Metal caps clamp a glass pane at four holes. Something must lie between each cap and the glass.

- Cap: flat underside, 27 mm across with a 0.3 mm chamfer at the rim. A 10 mm stud stands at its centre, with a 0.5 mm root radius.
- Glass: 17 mm hole, opened to 18 mm at the face by its bevelled edge.
- The cap is screwed down by hand. This part must stay springy, so that the thread remains loaded and the cap does not work loose.
- Thickness: 1.5 mm at most, because every millimetre here is lost from the stud's grip in its thread.
- When the cap is taken off, this part must come away with it and not drop.
- It should not show beyond the cap.
- It meets water and alcohol cleaner every day.

Quantity: 80,000 a year.

Springy, thin and proof against alcohol points to EPDM sheet. A flat ring can be cut from it on a steel-rule die, with no mould.

I take 1 mm stock. Hand-tightening squeezes it by about 0.15 mm, which keeps the thread loaded and still leaves 0.85 mm between metal and glass.

The hole is 9.6 mm for a 10 mm stud. The 4% stretch makes the ring hold on to the stud, so it leaves with the cap.

The outside is 26.5 mm, a quarter of a millimetre inside the cap's rim all round. On the glass the ring bears from the 18 mm bevel outward, a band (26.5 − 18)/2 = 4.25 mm wide when centred.

The part in CadQuery (millimetres):

```python
"""Cushion."""

import cadquery as cq

CUSHION_D, CUSHION_T = 26.5, 1
CUSHION_HOLE = 9.6

result = (
    cq.Workplane("XY")
    .circle(CUSHION_D / 2)
    .circle(CUSHION_HOLE / 2)
    .extrude(CUSHION_T)
)
```
